Design the inboard side plate of a track frame for a small underwater crawler; it carries the drive motor, the wheels and the bolts to the chassis. The datum is midway between the sprocket and idler axes, which are 828 mm apart. The motor sits on the sprocket's axis, with a pilot of 82.5 mm and two M12 bolts 106.4 mm apart. The idler's M10 axle bolt needs at least 40 mm of tensioning travel, mostly toward the middle. Three rollers on M10 bolts sit 66 mm below the axle line at -216, 0 and 216 mm. Two chassis flanges, 10 mm thick, are centred at ±212 mm and 2 mm up, each with four M10 bolts on 124 × 44 mm, reached only from inboard. The track's inner face runs 116 mm from the axle line all round. At peak the track pulls 4.8 kN, 45 mm outboard of the plate, in mud; 120 a year.

The track's pull acts off to one side, so the plate must resist bending flat-wise at the motor's front bolt. With 10 mm of S355, and about 144 mm of height left beside that hole, 4,800 × 50 / 2,400 gives 100 MPa; 6 mm would see 266. The same 10 mm gives the chassis bolts a full diameter of thread, so they screw in from inboard and need no nuts behind.

The outline is a beam 172 mm deep with a rounded tail round the motor and a narrower nose at the idler. It stays about 30 mm inside the track above and below. The idler has a slot with 44 mm of travel, 32 of it inward to slacken the track. A window of 150 × 76 mm in the middle lets mud out.

I cut the plate by laser. The motor's bolt holes and the chassis threads are finished after the frame is welded, so that its distortion does not shift them.

CAD program (CadQuery, mm):

```python
"""Inner cheek, in side view: y points up and the sprocket is at -x. The origin lies 158 mm below the brief's datum."""

import cadquery as cq

CLEAR = {3: 3.4, 4: 4.5, 6: 6.6, 8: 9, 10: 11, 12: 13.5, 16: 17.5}
AXLE_X = 414
AXLE_Z = 158
TRACK_IN = 116
ROLLER_D = 100
ROLLER_X = (-216, 0, 216)
ROLLER_Z = AXLE_Z - TRACK_IN + ROLLER_D / 2
INNER_T = 10
BEAM_HALF = 262
BEAM_LOW = 73
BEAM_HIGH = 245
CROSS_X = (-212, 212)
CROSS_Z = 160
CROSS_BOLTS = [(x, z) for x in (-62, 62) for z in (-22, 22)]
FRAME_BOLTS = [(c + x, CROSS_Z + z) for c in CROSS_X for x, z in CROSS_BOLTS]
ORBIT_PILOT = 82.5
ORBIT_BOLTS = 106.4

cheek = (
    cq.Workplane("XY")
    .polyline([
        (-BEAM_HALF, BEAM_LOW), (BEAM_HALF, BEAM_LOW),
        (AXLE_X + 36, AXLE_Z - 36), (AXLE_X + 36, AXLE_Z + 36),
        (BEAM_HALF, BEAM_HIGH), (-BEAM_HALF, BEAM_HIGH),
        (-AXLE_X - 74, AXLE_Z + 70), (-AXLE_X - 74, AXLE_Z - 70),
    ])
    .close()
    .extrude(INNER_T)
)
cheek = (
    cheek.edges("|Z")
    .filter(lambda e: abs(abs(e.Center().x) - BEAM_HALF) < 0.1)
    .fillet(30)
)
cheek = cheek.edges("|Z").edges(">X").fillet(25)
cheek = cheek.edges("|Z").edges("<X").fillet(60)

plate = cq.Workplane("XY").newObject([cheek.val()])
plate = plate.pushPoints([(-AXLE_X, AXLE_Z)]).circle(ORBIT_PILOT / 2 + 0.25).cutBlind(INNER_T)
plate = (
    plate.pushPoints([(-AXLE_X + s * ORBIT_BOLTS / 2, AXLE_Z) for s in (-1, 1)])
    .circle(CLEAR[12] / 2)
    .cutBlind(INNER_T)
)
plate = plate.pushPoints([(x, ROLLER_Z) for x in ROLLER_X]).circle(CLEAR[10] / 2).cutBlind(INNER_T)
plate = plate.pushPoints([(AXLE_X - 10, AXLE_Z)]).slot2D(44 + CLEAR[10], CLEAR[10]).cutBlind(INNER_T)
plate = plate.pushPoints(FRAME_BOLTS).circle(5).cutBlind(INNER_T)  # M10

# lets the mud out
window = (
    cq.Workplane("XY", origin=(0, AXLE_Z + 8, 0))
    .rect(150, 76)
    .extrude(INNER_T)
    .edges("|Z")
    .fillet(20)
)

result = plate.cut(window)
```
